- Purpose: clamps a folding propeller's hub onto the motor and gives the aircraft a smooth nose.
- Motor shaft: M6 thread, standing 10 mm out of the hub's flat front face.
- Hub: a bar 16 mm wide. Two screws, sunk in its face 9.5 mm each side of the shaft, take the torque. They should be covered.
- Blade roots start 23 mm from the axis, so stay within 22 mm.
- Speed: up to 8,500 rpm, so it must run true.
- It comes off in the field to change the propeller, without a special spanner.
- 30 a year.

At 8,500 rpm a nut this far forward has to be round about its own thread. Turning does that: the thread is tapped and the piece parted from 6061 bar, then it is screwed up to its flat face on an M6 mandrel that runs true, and the rim and nose are turned there. Held by its outside in a chuck, it could run out.

It is 32 mm across, enough to cover the hub's two screws and well inside the blade roots. Behind, it has a flat face that bears on the hub. The first 6 mm are cylindrical, then an arc runs to a small flat tip at 30 mm.

The M6 thread is blind and 15 mm deep, so the 10 mm of shaft never bottoms before the face clamps. The drill's point ends just under 17 mm in. A 3 mm cross hole at 22 mm clears it by more than 3 mm and takes a 2.5 mm hex key as a tommy bar. That spares spanner flats, which would spoil the nose. Paint finishes it.

The part in CadQuery (millimetres):

```python
"""Spinner."""

import math
import cadquery as cq


def tan(degrees):
    return math.tan(math.radians(degrees))


SPINNER_THREAD = 15
SPINNER_D = 32
SPINNER_L = 30


def drilled(d, depth):
    """A blind hole with the drill's point."""
    return (
        cq.Workplane("XZ")
        .polyline([(0, 0), (d / 2, 0), (d / 2, depth), (0, depth + d / 2 / tan(59))])
        .close()
        .revolve(360, (0, 0), (0, 1))
    )


r = SPINNER_D / 2
spinner = (
    cq.Workplane("XZ")
    .lineTo(r, 0)
    .lineTo(r, 6)
    .tangentArcPoint((3, SPINNER_L), relative=False)
    .lineTo(0, SPINNER_L)
    .close()
    .revolve(360, (0, 0), (0, 1))
)
spinner = spinner.cut(drilled(6, SPINNER_THREAD))  # M6
spinner = spinner.cut(
    cq.Workplane("YZ", origin=(-r, 0, 22)).circle(3 / 2).extrude(2 * r)
)  # for a tommy bar

result = spinner
```
